- This shaft takes the drive out of a toy robot's gearbox to a pinion beside the wheel.
- All positions run outward from the gear case's back face.
- Case wall: 0 to 1.4 mm, bore 2.2 mm.
- Nylon output gear: hub from 1.55 to 8.75 mm, bore 1.97 mm. It must end up at this place without a gauge.
- Lid: bore 4.2 mm from 8.9 to 19.8 mm, then a 2.15 mm bearing up to 22.3 mm.
- Nylon pinion: 22.5 to 28.5 mm, bore 1.97 mm, its outer end flush with the shaft.
- Worst load, when a child scrubs the robot along the floor: 72 mN m, with 31 N across the pinion at 25.75 mm.
- Both gears must not slip. 200,000 a year.

The bores settle a diameter of 2 mm, so what remains is strength, grip and a stop for the gear.

The pinion overhangs its bearing by 3.45 mm: 31 × 3.45 / 0.785 = 136 MPa in bending. The torque adds 46 MPa in shear. Drawn C10C wire carries both.

At this volume the shaft is cut from wire and headed, with no turning. One blow raises a flange 3.2 mm across and 1 mm thick. The output gear is pressed up against it, which sets its position, and the flange still turns freely in the lid's 4.2 mm bore.

The shaft is 28.3 mm long, from 0.2 mm inside the case wall to the pinion's end. Its ends are chamfered by 0.2 mm to start the gears. Knurls under both gears carry the torque into the nylon, while the bearing places stay smooth. On a plain shaft the gears could slip, as a smooth press fit in nylon slackens with time. So two straight knurls of 20 ridges, 2.1 mm across, are rolled on to the wire, from 2 to 8 mm and from 23 to 28 mm. The outer one still passes through the lid's 2.15 mm bearing when the lid goes on. On the shorter knurl the ridges stand 0.05 mm proud and press the nylon with 72 / (20 × 5 × 0.05 × 1.025) = 14 MPa, which it bears.

The model, in FreeCAD:

```python
"""Output shaft, knurled under the output gear and under the pinion.

z runs outward from the shaft's inner end, which lies 0.2 outward of the case's back face.
The constants count from the robot's middle, 21 further in than that face.
"""

import math
import FreeCAD as App
import Part
from FreeCAD import Vector

PLAY = 0.15  # between the output gear's hub and the lid
PIN = 2
CASE_TOP = 29.9
PINION_W = 6
POD_PINION_AT = 43.5
SHAFT_FROM = 21.2
FLANGE_AT, FLANGE_D, FLANGE_T = CASE_TOP - PLAY, 3.2, 1  # the output gear is pressed up to this flange of its shaft
KNURL_D, KNURL_RIDGES, KNURLS = 2.1, 20, [(23, 29), (44, 49)]  # the outer one must pass through the lid's bearing, 2.15 wide


def turned(profile):
    """A profile of corners (radius, z) revolved about the z axis."""
    points = [Vector(r, 0, z) for r, z in profile]
    face = Part.Face(Part.makePolygon(points + points[:1]))
    return face.revolve(Vector(0, 0, 0), Vector(0, 0, 1), 360)


def shaft_profile():
    r, length, flange = PIN / 2, POD_PINION_AT + PINION_W - SHAFT_FROM, FLANGE_AT - SHAFT_FROM
    return [(0, 0), (r - 0.2, 0), (r, 0.2), (r, flange), (FLANGE_D / 2, flange), (FLANGE_D / 2, flange + FLANGE_T), (r, flange + FLANGE_T), (r, length - 0.2), (r - 0.2, length), (0, length)]


def knurl(start, end):
    """Straight ridges that stand out of the wire; the star's inner corners lie within it."""
    corners = []
    for k in range(2 * KNURL_RIDGES):
        angle, radius = math.pi * k / KNURL_RIDGES, KNURL_D / 2 - (0 if k % 2 else 0.13)
        corners.append(Vector(radius * math.cos(angle), radius * math.sin(angle), start - SHAFT_FROM))
    return Part.Face(Part.makePolygon(corners + corners[:1])).extrude(Vector(0, 0, end - start))


shaft = turned(shaft_profile())
for ends in KNURLS:
    shaft = shaft.fuse(knurl(*ends)).removeSplitter()

result = shaft
Part.show(result)
```
